This part holds the driven end of a 12 mm ball screw; 1,200 a year. Heights are from the axis's underside, depths from the body's end face. The screw is 30 up, on a matched pair of 8 x 22 x 7 bearings that may be 0.5 under width together. Thrust is 720 N either way. The body takes M3 at ±22.5, 5.5 and 16.5 up. Its channel is 34 wide with its floor 7 up. Side covers continue that width to 44 up, then leave a 25 slot to 47; they screw to you with M2.5, 34 up and 9 in. A strip clamp needs two M3 on top, ±7.8 and 4 in. Outside comes a coupling housing with a 38 x 2 pilot and M4 at ±21.5, 23.5 and 49 up. A 22 mm buffer ring faces the carriage. The carriage's nut decides where the screw lies, within 0.2. Only the body may touch the bed.

Bearing seat and housing pilot must share an axis, so I mill the block from 6061-T6 and bore both in one clamping. It is a plate 53 wide and 13 thick, with a boss reaching 14 mm into the body.

The 22 mm seat is 13.4 deep for a 14 mm pair. The bearings stand 0.6 proud, so a retainer ring on four M2.5 screws clamps them even when they are 0.5 under width. Inward thrust goes to a shoulder where the bore drops to 19. The 38 mm recess holds the ring and locates the housing.

The boss has 0.2 mm of play in the channel and the underside sits 0.5 mm above the body's, so the nut can centre the block before its screws are tightened. Outward thrust tips it about its lower edge and puts about 600 N on each upper M3.

The buffer presses into a 21.5 mm bore, 3.5 deep, in the boss's end.

The part in FreeCAD (millimetres):

```python
"""Bearing block. Its origin lies at the body's motor end."""

import math
import FreeCAD as App
import Part
from FreeCAD import Vector

RIGHT = Vector(1, 0, 0)
LEFT = Vector(-1, 0, 0)
REAR = Vector(0, 1, 0)
UP = Vector(0, 0, 1)
PITCH = {2.5: 0.45, 3: 0.5, 4: 0.7, 5: 0.8, 6: 1.0, 8: 1.25}
CLEARANCE = {2.5: 2.9, 3: 3.4, 4: 4.5, 5: 5.5, 6: 6.6, 8: 9.0}
COUNTERBORE = {3: 6.0, 4: 8.0, 5: 9.5}
BODY_H = 22
BODY_FLOOR, CHANNEL_W = 7, 34
AXIS_Z = 30
END_SCREW_X, END_SCREW_Z = 22.5, (5.5, 16.5)
COVER_TOP = 47
LEDGE_T = 1.5
BODY_TOP = BODY_H - LEDGE_T
LIP_T = 3
SLOT_W = 25
COVER_SCREW_Y = 9
COVER_SCREW_Z = 34
CLAMP_Y = 4
CLAMP_X = 7.8
BLOCK_BOSS = 14
BOSS_PLAY = 0.05
BOSS_R = 3.5
BOSS_FLOAT = 0.2  # in the channel: the block is screwed tight with its bearings in and the carriage run up to it, so that the nut centres it
BLOCK_RELIEF = 0.5  # of the block over the body's underside, so that only the body bears on its bed wherever the block settles
BLOCK_W, BLOCK_T, BLOCK_EDGE = 53, 13, 1.5
BLOCK_H = AXIS_Z + BLOCK_W / 2
RECESS_D, RECESS_Y = 38, 6.7
HOUSING_SCREW_X = 21.5
HOUSING_SCREW_Z = (23.5, 49)
LEAD_IN = 0.4
FIXED_BEARING, FREE_BEARING = (8, 22, 7, 12.5), (6, 19, 6, 10.2)  # bore, outside, width, inner ring: of the 708A held here, and of the 626 at the screw's far end, whose outside is also the bore behind the shoulder here
RING_Y = RECESS_Y + 0.6  # the pair stands proud of its seat by more than matched rings may be under width, so that the retainer clamps it
SEAT_Y = RING_Y - 2 * FIXED_BEARING[2]
RETAINER_PCD = 29.5
BUFFER_D = 22
BUFFER_SEAT = 3.5
BUFFER_GRIP = 0.5


def core(d, depth):
    """Diameter and depth of the drill under a thread."""
    return round(d - PITCH[d], 2 if d < 3.5 else 1), depth + 3 * PITCH[d]


def grid(xs, ys, zs):
    return [(x, y, z) for x in xs for y in ys for z in zs]


def pair(size, middle=0):
    return middle - size, middle + size


def drilled(at, out, d, depth):
    """Holes of one kind in one face, from their mouths and the way the face looks."""
    return [Part.makeCylinder(d / 2, depth, Vector(*p), out * -1) for p in at]


def tapped(at, out, m, depth):
    """Threads are plain, at their major diameter."""
    return drilled(at, out, m, depth) + drilled(at, out, *core(m, depth))


def passing(at, out, m, depth, sunk):
    return drilled(at, out, CLEARANCE[m], depth) + drilled(at, out, COUNTERBORE[m], sunk)


def cut(part, *patterns):
    """Cuts hole patterns out of a part."""
    for holes in patterns:
        for hole in holes:
            part = part.cut(hole)
    return part


def boss_holes(way):
    """For the strip clamp and both side covers, in a boss that points this way along the module."""
    side = CHANNEL_W / 2 - BOSS_PLAY
    return (tapped(grid(pair(CLAMP_X), [way * CLAMP_Y], [COVER_TOP]), UP, 3, 4.6),
            tapped([(side, way * COVER_SCREW_Y, COVER_SCREW_Z)], RIGHT, 2.5, 4.8),
            tapped([(-side, way * COVER_SCREW_Y, COVER_SCREW_Z)], LEFT, 2.5, 4.8))


BLOCK_HOLES = passing(grid(pair(END_SCREW_X), [BLOCK_T], END_SCREW_Z), REAR, 3, BLOCK_T, 6.5)
RETAINER_SCREW = RETAINER_PCD / 2 * math.sqrt(0.5)
RETAINER_THREADS = tapped(grid(pair(RETAINER_SCREW), [RECESS_Y], pair(RETAINER_SCREW, AXIS_Z)), REAR, 2.5, 6)
HOUSING_THREADS = tapped(grid(pair(HOUSING_SCREW_X), [BLOCK_T], HOUSING_SCREW_Z), REAR, 4, 8.2)


def mirrored(half):
    """A whole outline from its right half, which runs upward."""
    return [*half, *[(-p[0], *p[1:]) for p in reversed(half)]]


def outline(corners):
    """A face across the module through corners (x, z), or (x, z, radius) where they are rounded."""
    points = [Vector(c[0], 0, c[1]) for c in corners]
    stops = []
    for i, corner in enumerate(corners):
        p = points[i]
        if len(corner) > 2:
            radius = corner[2]
            back = (points[i - 1] - p).normalize()
            ahead = (points[(i + 1) % len(points)] - p).normalize()
            half = back.getAngle(ahead) / 2
            reach = radius / math.tan(half)
            middle = (back + ahead).normalize() * (radius / math.sin(half) - radius)
            stops.append((p + back * reach, p + middle, p + ahead * reach))
        else:
            stops.append((p,))
    edges = []
    for i, stop in enumerate(stops):
        edges.append(Part.LineSegment(stops[i - 1][-1], stop[0]).toShape())
        if len(stop) > 1:
            edges.append(Part.Arc(*stop).toShape())
    return Part.Face(Part.Wire(edges))


def boss_section():
    """What enters the body and the side covers from an end block."""
    foot, side, tongue = CHANNEL_W / 2 - BOSS_FLOAT, CHANNEL_W / 2 - BOSS_PLAY, SLOT_W / 2 - BOSS_FLOAT
    knee = COVER_TOP - LIP_T - 1.5
    return outline(mirrored([(foot, BODY_FLOOR + BOSS_FLOAT, 1), (foot, BODY_TOP), (side, AXIS_Z), (side, knee - side + tongue), (tongue, knee, BOSS_R), (tongue, COVER_TOP)]))


def chamfered(width, bottom, top, edge=BLOCK_EDGE):
    side = width / 2
    return outline(mirrored([(side - edge, bottom), (side, bottom + edge), (side, top - edge), (side - edge, top)]))


def bore(d, mouth, floor, lead_in=True):
    """A bore along a module's axis from y = mouth to y = floor, with its lead-in."""
    start, inward = Vector(0, mouth, AXIS_Z), Vector(0, floor - mouth, 0)
    tools = [Part.makeCylinder(d / 2, abs(mouth - floor), start, inward)]
    if lead_in:
        tools.append(Part.makeCone(d / 2 + LEAD_IN, d / 2, LEAD_IN, start, inward))
    return tools


block = chamfered(BLOCK_W, BLOCK_RELIEF, BLOCK_H).extrude(Vector(0, BLOCK_T, 0))
block = block.fuse(boss_section().extrude(Vector(0, -BLOCK_BOSS, 0))).removeSplitter()
block = cut(block,
            bore(RECESS_D, BLOCK_T, RECESS_Y),
            bore(FIXED_BEARING[1], RECESS_Y, SEAT_Y),
            bore(BUFFER_D - BUFFER_GRIP, -BLOCK_BOSS, BUFFER_SEAT - BLOCK_BOSS),
            bore(FREE_BEARING[1], BUFFER_SEAT - BLOCK_BOSS, SEAT_Y, lead_in=False))
block = cut(block, BLOCK_HOLES, RETAINER_THREADS, HOUSING_THREADS, *boss_holes(-1))

result = block.removeSplitter()
Part.show(result)
```
